Please design the cover over the flight electronics of a spray drone. It keeps out spray and sun, lets satellite and 2.4 GHz radio signals through, and comes off for service. 2,000 a year.

Datum: centre of the cover's base plane, z up, craft's rear toward +y.

- Below lies a soft ring seal, radii 86 to 101.5. Six M3 screws at radius 95, the first at 30 degrees, then every 60, enter from above.
- Inside: a deck of radius 81, up to z = 15; on it a receiver 52 mm across, centred at y = 37, up to z = 63. Leave 3 mm round them.
- In front, a camera plate begins 103 mm from the centre.
- Total height may be 150 mm.
- A 12 mm push button with a 14 mm head must be reachable from behind.

Radio must pass, so the cover is plastic, and ASA keeps its colour and toughness in sunlight. It is injection-moulded with a 2.2 mm wall.

A half sphere of radius 93 clears the tall receiver, which stands off-centre, by more than 3 mm, and it sheds water. Its centre is 2.6 mm up, so the height is 95.6 mm. The foot flares to radius 100.5 to sit on the seal; everything widens downward, and the mould opens straight.

The screws stand inside the flare. Six scallops, open outward, lead the screwdriver down to lugs 2.4 mm thick. Their walls have 2 degrees of draft and run up into the dome, which stiffens the foot where it is pulled down.

For the button the dome has a small flat, about 17 mm across, at 120 degrees and 30 degrees up. Its 12.2 mm hole points across the mould's opening, so it is drilled in a jig.

The model, in CadQuery:

```python
"""Canopy."""

import math
import cadquery as cq

ARMS = 6
ARM_ANGLES = [k * 360 / ARMS for k in range(ARMS)]
BETWEEN_ARMS = [a + 180 / ARMS for a in ARM_ANGLES]
CLEAR_M3 = 3.4
CANOPY_R, CANOPY_FOOT_R, CANOPY_CENTRE, CANOPY_WALL, CANOPY_SCREW_R, CANOPY_LUG, CANOPY_RIM = 93, 100.5, 2.6, 2.2, 95, 2.4, 2
SWITCH_BEARING, SWITCH_RISE, SWITCH_FLAT, SWITCH_HOLE = 120, 30, 0.4, 12.2  # the safety switch, in the back of the canopy


def slope(length, degrees):
    return length * math.tan(math.radians(degrees))


def polar(radius, degrees, across=0.0):
    """The point that lies `radius` out along a ray and `across` to its left."""
    c, s = math.cos(math.radians(degrees)), math.sin(math.radians(degrees))
    return (radius * c - across * s, radius * s + across * c)


CANOPY_SCREWS = [polar(CANOPY_SCREW_R, a) for a in BETWEEN_ARMS]


def dome(inset=0.0):
    """The canopy, filled: a half sphere on a flared foot."""
    radius, foot = CANOPY_R - inset, CANOPY_FOOT_R - 1.05 * inset
    knee, crown = [(x, z + CANOPY_CENTRE) for x, z in (polar(radius, 8 - inset / 2), polar(radius, 50))]
    return (
        cq.Workplane("XZ")
        .polyline([(0, 0), (foot, 0), (foot - slope(CANOPY_RIM, 2), CANOPY_RIM), (CANOPY_FOOT_R - 3 - 0.85 * inset, 10 - 0.55 * inset), knee])
        .threePointArc(crown, (0, CANOPY_CENTRE + radius))
        .close()
        .revolve(360, (0, 0, 0), (0, 1, 0))
    )


def switch_seat(inset=0.0):
    """The small flat on the canopy for the safety switch."""
    level_part, rise = polar(1, SWITCH_RISE)
    outward = cq.Vector(*polar(level_part, SWITCH_BEARING), rise)
    origin = cq.Vector(0, 0, CANOPY_CENTRE) + outward * (CANOPY_R - SWITCH_FLAT - inset)
    return cq.Plane(origin=origin, xDir=(*polar(1, SWITCH_BEARING + 90), 0), normal=outward)


def scallop(angle, top, half, height):
    """A round-ended slot, open outwards, that narrows by 2 degrees from z = top down."""
    x0, x1 = CANOPY_SCREW_R - half, CANOPY_SCREW_R + 20
    draft = slope(height, 2)
    mouth = cq.Sketch().rect(x1 - x0, 2 * half).vertices().fillet(half - 0.3)
    floor = cq.Sketch().rect(x1 - x0 - 2 * draft, 2 * (half - draft)).vertices().fillet(half - 0.3 - draft)
    plane = cq.Plane(origin=(*polar((x0 + x1) / 2, angle), top), xDir=(*polar(1, angle), 0), normal=(0, 0, -1))
    return cq.Workplane(plane).placeSketch(mouth, floor.moved(cq.Location(cq.Vector(0, 0, height)))).loft()


def canopy_moulding():
    """The canopy as it leaves the mould."""
    deep = 40
    canopy = dome().cut(cq.Workplane(switch_seat()).rect(24, 24).extrude(2))

    core = dome(CANOPY_WALL).cut(cq.Workplane(switch_seat(CANOPY_WALL)).rect(24, 24).extrude(2))
    for angle in BETWEEN_ARMS:  # the walls behind the scallops
        core = core.cut(scallop(angle, deep, 3.6 + CANOPY_WALL + slope(deep, 2), deep + 1))
    canopy = canopy.cut(core)

    for angle in BETWEEN_ARMS:  # scallops for the screws
        canopy = canopy.cut(scallop(angle, deep, 3.6 + slope(deep - CANOPY_LUG, 2), deep - CANOPY_LUG))
    screws = cq.Workplane("XY").pushPoints(CANOPY_SCREWS).circle(CLEAR_M3 / 2).extrude(CANOPY_LUG)
    return canopy.cut(screws)


result = canopy_moulding().cut(cq.Workplane(switch_seat()).circle(SWITCH_HOLE / 2).extrude(-CANOPY_WALL))
```
